The flange carries a heated acid tank of 350 N, full, on a bench plate with a 320 mm slot, and seals the rim of its quartz liner. Take the top edge of the tank's wall as datum: the wall is 316 mm outside and 312 mm inside, and the plate touches the flange at this level. Eight M4 screws come from below on a 329 mm circle, the first 7.5° from the cross axis. The liner's neck wears a soft ring of 275 mm diameter from 4 to 10 mm up, which needs a little play. Its lip, 304 mm across, has its underside at 16 mm, over a sealant bed 2 to 4 mm thick. Acid drips must run outward. The deck leaves 380 mm; 60 a year.

A rim of 344 mm, less its 0.5 mm chamfer, bears 11.5 mm on the plate at each side of the slot and leaves 5.5 mm of metal outside the M4 threads. A spigot, 311.6 mm across and 5 mm deep, centres the flange in the wall and gives a weld from inside.

The bore of 278 mm leaves the soft ring 1.5 mm a side. Round it, a land at 13 mm gives the sealant 3 mm. The land ends at 296 mm, so the lip overhangs it by 4 mm and drips fall clear. From there the top drops 2 mm to the rim.

The threads are blind, 6.5 mm deep in 8.5 mm holes. Over them the flange is 11.6 mm thick, and the drill's point, which the model leaves out, goes 1 mm deeper, so about 2 mm of steel stays unbroken under the wet face.

It is 304, turned from a laser-cut blank, because spigot, bore, land and slope are all round; drilling and tapping follow.

The model, in FreeCAD:

```python
"""Top flange. Its top falls outward from the land under the lip, so that drips run off. The bench's screws go in from below."""

import math

import FreeCAD as App
import Part
from FreeCAD import Vector

JACKET_D = 316
WALL = 2
SLIP = 0.4
FLOOR_D = JACKET_D - 2 * WALL - SLIP
FLANGE_D, FLANGE_T, EDGE = 344, 11, 0.5
FLANGE_BORE, BORE_LEAD_IN, SPIGOT_H, LAND_D, CROWN = 278, 1.5, 5, 296, 2
MOUNTS, MOUNT_CIRCLE, MOUNT_START, MOUNT_D = 8, 329, 7.5, 4
MOUNT_THREAD, TAP_DRILL, DRILL_DEPTH = 6.5, 3.3, 8.5  # M4, blind


def mount_places():
    angles = [math.radians(MOUNT_START + i * 360 / MOUNTS) for i in range(MOUNTS)]
    return [Vector(MOUNT_CIRCLE / 2 * math.cos(a), MOUNT_CIRCLE / 2 * math.sin(a), 0) for a in angles]


bore_r, floor_r, flange_r, land_r = FLANGE_BORE / 2, FLOOR_D / 2, FLANGE_D / 2, LAND_D / 2
top = FLANGE_T + CROWN
rim = Vector(flange_r, 0, FLANGE_T)
land = Vector(land_r, 0, top)
up_slope = (land - rim).normalize()

points = [
    Vector(bore_r, 0, -SPIGOT_H + EDGE),
    Vector(bore_r + EDGE, 0, -SPIGOT_H),
    Vector(floor_r - EDGE, 0, -SPIGOT_H),
    Vector(floor_r, 0, -SPIGOT_H + EDGE),
    Vector(floor_r, 0, 0),
    Vector(flange_r - EDGE, 0, 0),
    Vector(flange_r, 0, EDGE),
    Vector(flange_r, 0, FLANGE_T - EDGE),
    rim + up_slope * EDGE,
    land,
    Vector(bore_r + BORE_LEAD_IN, 0, top),
    Vector(bore_r, 0, top - BORE_LEAD_IN),
]
profile = Part.Face(Part.makePolygon(points + points[:1]))
flange = profile.revolve(Vector(0, 0, 0), Vector(0, 0, 1), 360)

for diameter, depth in ((MOUNT_D, MOUNT_THREAD), (TAP_DRILL, DRILL_DEPTH)):
    flange = flange.cut([Part.makeCylinder(diameter / 2, depth, place) for place in mount_places()])

result = flange
Part.show(result)
```
